A robot's upper arm must be caught 2° beyond each end of its 235° range. A fixed block on the shoulder reducer's face does it by meeting a lug on the arm.

Datum: joint axis and reducer face; mm.

- Reducer face: 112 across. 5 mm dowel at radius 50.5, standing 8 out. Two M5 threads, 9 deep, at radius 51.5, 9° to either side of it.
- The lug's flanks run parallel to the radii that stand 27.5° to either side of its middle line, and lie 10 inside them. Each end of the block carries a urethane pad 10 thick, which meets the flank flat.
- Each pad has a 4 mm round bead along its back, centred 1.2 behind the pad and at radius 52.75, to key it in.
- Turning neck inside: radius 42.5. Harness guard outside: radius 60.6. Turning deck 44 above the face.
- The drive can push with 430 N m.
- 800 a year.

Between its two contacts the arm turns 235 + 4 = 239°, and the lug, with a pad's thickness on either side, takes 55°. The block fills the remaining 66°.

At the pads' radius the drive pushes with 430 / 0.05275 = 8.2 kN. The pads need area, so the block uses the room it has: radii of 45.5 to 60 mm and a height of 40 mm. The lug begins 2 mm above the reducer's face, so the pads bear 8,200 / (14.5 × 38) = 15 MPa. The block clears the neck by 3 mm and the deck by 4.

The dowel takes the push. Over 8 mm of its length it bears on the block with 8,200 / (5 × 8) = 205 MPa, so the block is milled from tempered 42CrMo4. Two M5 × 40 screws hold it down. Their heads are sunk 8 mm, so 8 mm of thread engage. A round groove of 4 mm along each end takes the pad's bead, which is slid in from above and bonded.

The part in CadQuery (millimetres):

```python
"""J2 stop."""

import math
import cadquery as cq

SLIDE = 0.02  # play of a bearing ring or a dowel that goes in and comes out by hand
CLEAR = {2: 2.4, 2.5: 2.9, 3: 3.4, 4: 4.5, 5: 5.5, 6: 6.6, 8: 9}
CAP_HEAD = {2: (3.8, 1.5), 2.5: (4.5, 2), 3: (5.5, 2.5), 4: (7, 3), 5: (8.5, 4), 6: (10, 5), 8: (13, 6), 10: (16, 8)}  # ISO 4762: head, key
pcd, screw = 101, 5
DOWEL_DEPTH = {2: 3, 2.5: 5, 3: 4, 4: 6, 5: 8}  # in each of two pieces
inner, outer, height, span, screw_r, sink = 45.5, 60, 40, 66, 51.5, 8  # radii, height, degrees, the two screws
STOP_SCREW_TURN = 9
STOP_PIN = 5
BEAD_D, BEAD_SINK = 4, 1.2  # on a buffer's back


def sin(angle):
    return math.sin(math.radians(angle))


def cos(angle):
    return math.cos(math.radians(angle))


def tan(angle):
    return math.tan(math.radians(angle))


def polar(r, angle):
    return r * cos(angle), r * sin(angle)


def stop_sector():
    """A stop's block, about the X axis."""
    return (
        cq.Workplane("XY")
        .moveTo(*polar(outer, -span / 2))
        .threePointArc((outer, 0), polar(outer, span / 2))
        .lineTo(*polar(inner, span / 2))
        .threePointArc((inner, 0), polar(inner, -span / 2))
        .close()
        .extrude(height)
    )


def stop_screws():
    return [polar(screw_r, side * STOP_SCREW_TURN) for side in (-1, 1)]


def stop_beads():
    middle, half = (inner + outer) / 2, span / 2
    x = middle * cos(half) + BEAD_SINK * sin(half)
    y = middle * sin(half) - BEAD_SINK * cos(half)
    return [(x, side * y) for side in (-1, 1)]


def dowel_hole(x, d, depth):
    """The metal that a reamed hole takes away, up from the XY plane."""
    r = d / 2
    core, floor = r - 0.1, depth + 0.6
    return (
        cq.Workplane("XZ", origin=(x, 0, 0))
        .polyline([(0, 0), (r, 0), (r, depth), (core, depth), (core, floor), (0, floor + core * tan(20))])
        .close()
        .revolve(360, (0, 0), (0, 1))
    )


block = (
    stop_sector()
    .faces(">Z")
    .workplane(origin=(0, 0, 0))
    # screw holes
    .pushPoints(stop_screws())
    .hole(CLEAR[screw])
    # grooves for the buffers' beads
    .pushPoints(stop_beads())
    .hole(BEAD_D)
    # counterbores
    .pushPoints(stop_screws())
    .hole(CAP_HEAD[screw][0] + 0.5, sink)
    # dowel hole
    .cut(dowel_hole(pcd / 2, STOP_PIN + SLIDE, DOWEL_DEPTH[STOP_PIN] + 0.5))
)

result = block
```
